This part joins a small screwdriving spindle to its machine and carries the output shaft. Heights are from the mounting face, z = 0.

- Machine: two M5 screws at x = ±29 mm; nothing may stand proud of z = 0. Room 82 x 40 mm.
- Two bearings, 16 mm outside and 5 wide, at z = 2.5 and 13.5. A 1.5 mm high spring pushes the lower outer ring up with 30 N; a 1.2 mm snap ring stops the upper one.
- Shaft collar: 10 mm across, z = 0 to 2.5. Keep out 1 mm wires.
- Square body tube: 36 mm, bore 32.6, seated at z = 9; M3 threads at (±13.6, ±13.6), 2.1 mm pin hole at (15.7, 9.5).
- Gear housing: 31 mm outside, bore 21, seated at z = 19; four M2.5 screws pass through it at radius 13.5, every 90° from x, and a 2.1 mm pin hole lies at 45°.
- Loads: 50 N upward thrust, 0.4 N m.
- 1,500 a year, light in weight.

Bearings, gears and tube all take their position from this piece, so their seats must share one axis. I mill it from 6061 plate and cut the 16 mm seat and both pilots in one set-up.

The plate is 9 mm thick and tapers toward the M5 holes, which saves weight. Counterbores 3.5 and 3 mm deep sink the M3 and M2.5 heads half a millimetre below the face. A boss rises to the gear housing at z = 19, and a 20.97 mm spigot centres it.

A 1 mm lip at the bottom carries the spring. Its 10.5 mm bore leaves 0.25 mm round the collar, which keeps wires out without rubbing. The snap ring's groove is 16.5 mm across. Thrust and spring together put 80 N on about 12 mm² of shoulder, or 7 MPa.

The boss has only 0.65 mm outside the M2.5 holes. That wall is compressed, not pulled. Two blind holes take 2 mm pins that clock tube and gears.

CAD program (CadQuery, mm):

```python
"""Flange."""

import math
import cadquery as cq

PLAY = 0.03  # off the shaft, in pilots and running fits
LEAD = 0.3  # lead-in chamfer
EDGE = 0.4
CLEAR = {2: 2.2, 2.5: 2.7, 3: 3.4}
DOWEL = 2
DOWEL_L = 6
DOWEL_OUT = 2
BODY = 36
PILOT, PILOT_L = 32.6, 3  # centres the tube
CORNER = 13.6  # screws in the tube's corners
CORNERS = [(x * CORNER, y * CORNER) for x, y in ((1, 1), (-1, 1), (-1, -1), (1, -1))]
KEY_AT = (15.7, 9.5)  # dowel that keeps the flats flush
FLANGE_L, FLANGE_T, FLANGE_FLAT, FLANGE_END, FLANGE_R = 73, 9, 33, 17, 1.5
MOUNT_SPAN, MOUNT_HOLE = 58, 5.5  # two M5 screws of the host machine
BOSS_TOP, SPIGOT_L = 19, 2
GAP_SEAL, LIP = 10.5, 1
TUBE_SCREW_SINK, TUBE_SCREW_BORE = 3.5, 6
GEAR_SCREW_SINK, GEAR_SCREW_BORE = 3, 5
SEAT = 16
BEARING_W = 5
COLLAR_L = 2.5
SPACER_L = 6
STACK_TOP = COLLAR_L + 2 * BEARING_W + SPACER_L
SEAT_CLIP_T = 1.2
SEAT_GROOVE_W = 1.3
SEAT_GROOVE = 16.5
SEAT_GROOVE_Z = STACK_TOP + SEAT_CLIP_T - SEAT_GROOVE_W
RING_OD = 31
RING_BORE = 21
GEAR_SCREW_R, GEAR_SCREW_ANGLES, GEAR_KEY_ANGLE = 13.5, (0, 90, 180, 270), 45


def polar(r, angle):
    return r * math.cos(math.radians(angle)), r * math.sin(math.radians(angle))


GEAR_SCREWS = [polar(GEAR_SCREW_R, a) for a in GEAR_SCREW_ANGLES]
GEAR_KEY = polar(GEAR_SCREW_R, GEAR_KEY_ANGLE)


def blind_hole(d, depth):
    """Solid of a hole that goes down from z = 0 and ends in the drill's point."""
    return (
        cq.Workplane("XZ")
        .polyline([(0, 0), (0, -depth - 0.3 * d), (d / 2, -depth), (d / 2, 0)])
        .close()
        .revolve(360, (0, 0, 0), (0, 1, 0))
    )


def flange_outline():
    x, y = FLANGE_L / 2, FLANGE_END / 2
    half = [(FLANGE_FLAT / 2, -BODY / 2), (x, -y), (x, y), (FLANGE_FLAT / 2, BODY / 2)]
    return half + [(-u, -v) for u, v in half]


top = BOSS_TOP + SPIGOT_L

# plate
flange = (
    cq.Workplane("XY")
    .polyline(flange_outline())
    .close()
    .extrude(FLANGE_T)
    .edges("|Z and (>X or <X)")
    .fillet(FLANGE_R)
    .faces("<Z or >Z")
    .edges()
    .chamfer(EDGE)
)

# pilot, boss and spigot
flange = (
    flange.faces(">Z")
    .workplane(origin=(0, 0, 0))
    .circle((PILOT - PLAY) / 2)
    .extrude(PILOT_L)
    .faces(">Z")
    .edges()
    .chamfer(LEAD)
    .faces(">Z")
    .workplane(origin=(0, 0, 0))
    .circle(RING_OD / 2)
    .extrude(BOSS_TOP - FLANGE_T - PILOT_L)
    .faces(">Z")
    .workplane(origin=(0, 0, 0))
    .circle((RING_BORE - PLAY) / 2)
    .extrude(SPIGOT_L)
)

# bearing seat with its clip groove
groove = cq.Workplane("XY", origin=(0, 0, SEAT_GROOVE_Z)).circle(SEAT_GROOVE / 2).extrude(SEAT_GROOVE_W)
flange = (
    flange.faces(">Z")
    .workplane(origin=(0, 0, 0))
    .hole(SEAT, top - LIP)
    .faces(">Z")
    .workplane(origin=(0, 0, 0))
    .hole(GAP_SEAL)
    .cut(groove)
    .faces(">Z")
    .edges()
    .chamfer(LEAD)
)

# screw holes, from below
flange = (
    flange.faces("<Z")
    .workplane(origin=(0, 0, 0))
    .pushPoints([(-MOUNT_SPAN / 2, 0), (MOUNT_SPAN / 2, 0)])
    .hole(MOUNT_HOLE)
    .faces("<Z")
    .workplane(origin=(0, 0, 0))
    .pushPoints(CORNERS)
    .cboreHole(CLEAR[3], TUBE_SCREW_BORE, TUBE_SCREW_SINK)
    .faces("<Z")
    .workplane(origin=(0, 0, 0))
    .pushPoints(GEAR_SCREWS)
    .cboreHole(CLEAR[2.5], GEAR_SCREW_BORE, GEAR_SCREW_SINK)
)

# dowel holes
dowel_hole = blind_hole(DOWEL, DOWEL_L - DOWEL_OUT)
for place in ((*KEY_AT, FLANGE_T), (*GEAR_KEY, BOSS_TOP)):
    flange = flange.cut(dowel_hole.translate(place))

result = flange
```
